A joint motor needs a shaft that drives a gear at one end and a brake at the other, with cables running through the middle. Positions are from the rear face of the front bearing, plus towards the gear.

- Bearings: two 25 × 37 × 7 mm, at 0 to +7 and −23.2 to −30.2.
- Magnet rotor: 33 mm bore, bonded on, from −3.7 to −21.7. It slides on from the rear.
- Gear input hub: 25.02 mm bore with one flat, from +7 to +16.5, kept on by a 25 × 1.2 mm circlip.
- A sealing cup slips over the gear end and bears on it at +23.5.
- Brake hub: 25.02 mm bore with one flat, from −30.2 to −40.7.
- Encoder ring: pressed on to −44.2.
- A 17 mm cable tube stands inside and must not touch.
- 3,000 rpm; torque below 1 N m.

The cable tube sets the bore: 18 mm leaves 0.5 mm all round. With 25 mm bearings the wall is then 3.5 mm, far more than 1 N m needs, so fits and run-out decide the rest.

I turn the shaft from C45 and grind the 25.01 mm journals in one setting, so both bearings, the gear hub and the encoder ring run true to each other. The light interference holds the bearings.

Between the bearings a 28.6 mm collar gives each one a shoulder. The rotor's seat is 32.96 mm, a close fit for bonding, and ends at a 36 mm shoulder that sets the rotor's position. Everything else slides on from its own end.

One flat, 1 mm deep, is milled at each end, for the gear hub and the brake hub. It leaves 2.5 mm of wall and needs no keyway. The front flat stops just inside the gear hub. A 1.3 mm groove takes the circlip.

The model, in OpenSCAD:

```openscad
// Large rotor shaft. +z points towards the gear; the rear face of the front bearing lies at z = -56.3.

$fn = 96;

SLIP = 0.04;  // on the diameter of a spigot
PRESS = 0.01;  // interference of a k5 journal
EDGE = 0.5;  // lead-in chamfer
m = 3;
main = [60, 76, 8];
main_deep = 6.5;
spline_wide = 7.5;
cup_long = 21.3;
boss_thick = 4.3;
boss_m = 3;
hub_long = 2;
motor = [60, 14];
motor_long = 23;
rotor_bore = 33;
journal = 25;
ball_wide = 7;
ball_inner = 28.8;
shaft_bore = 18;
flat = 1;
clip = [23.9, 1.2];
shield = 5.5;
v_ring = [23, 4.5];
backing = [18, 25, 1];
brake_long = 12;
COUNTERFACE_WALL = 1.5;

// the stack along the axis, from the output inward
main_z = -main_deep - main[2];
boss_z = main_z - m - 1;
spline_z = boss_z - cup_long;
web_z = spline_z - spline_wide;
front_z = web_z - hub_long - ball_wide;  // rear side of the front motor bearing
coil = (motor_long - motor[1]) / 2;
stack_z = front_z - 1.2 - coil;  // front side of the laminations
rotor_z = stack_z - motor[1] - 2;  // rear side of the rotor
rear_z = rotor_z - 1.5 - ball_wide;  // rear side of the rear motor bearing
case_z = stack_z - motor[1] - coil - 3;
shield_z = case_z - shield;
brake_z = shield_z - brake_long;
v_ring_z = boss_z - boss_thick - boss_m - backing[2];  // the V-ring's back bears on a ring that lies on the screws' heads
lip_z = v_ring_z - v_ring[1];
nose_z = lip_z - COUNTERFACE_WALL;  // ends of the rotor shaft
tail_z = brake_z + 0.5;
flats_z = [web_z - 0.5, shield_z + 0.5];  // where its two flats end

module rotor_shaft_section() {
    bore = shaft_bore / 2;
    seat_r = (journal + PRESS) / 2;
    collar = (ball_inner - 0.2) / 2;
    seat = (rotor_bore - SLIP) / 2;
    rim = (rotor_bore + 3) / 2;
    face = stack_z + 2;
    groove = clip[0] / 2;
    groove_top = spline_z + clip[1] + 0.1;  // DIN 471

    polygon([
        [bore, nose_z],
        [seat_r - EDGE, nose_z], [seat_r, nose_z - EDGE],
        [seat_r, groove_top], [groove, groove_top],
        [groove, spline_z], [seat_r, spline_z],
        [seat_r, front_z], [collar, front_z],
        [collar, face + 1.5], [rim, face + 1.5],
        [rim, face], [seat, face],
        [seat, rotor_z + EDGE], [seat - EDGE, rotor_z],
        [collar, rotor_z], [collar, rear_z + ball_wide],
        [seat_r, rear_z + ball_wide],
        [seat_r, tail_z + EDGE], [seat_r - EDGE, tail_z],
        [bore, tail_z]
    ]);
}

difference() {
    rotate_extrude() rotor_shaft_section();

    // flats for the wave generator and the brake's hub
    for (z = [flats_z[0], flats_z[1] - 20])
        translate([journal / 2 - flat, -journal / 2, z])
            cube([5, journal, 20]);
}
```
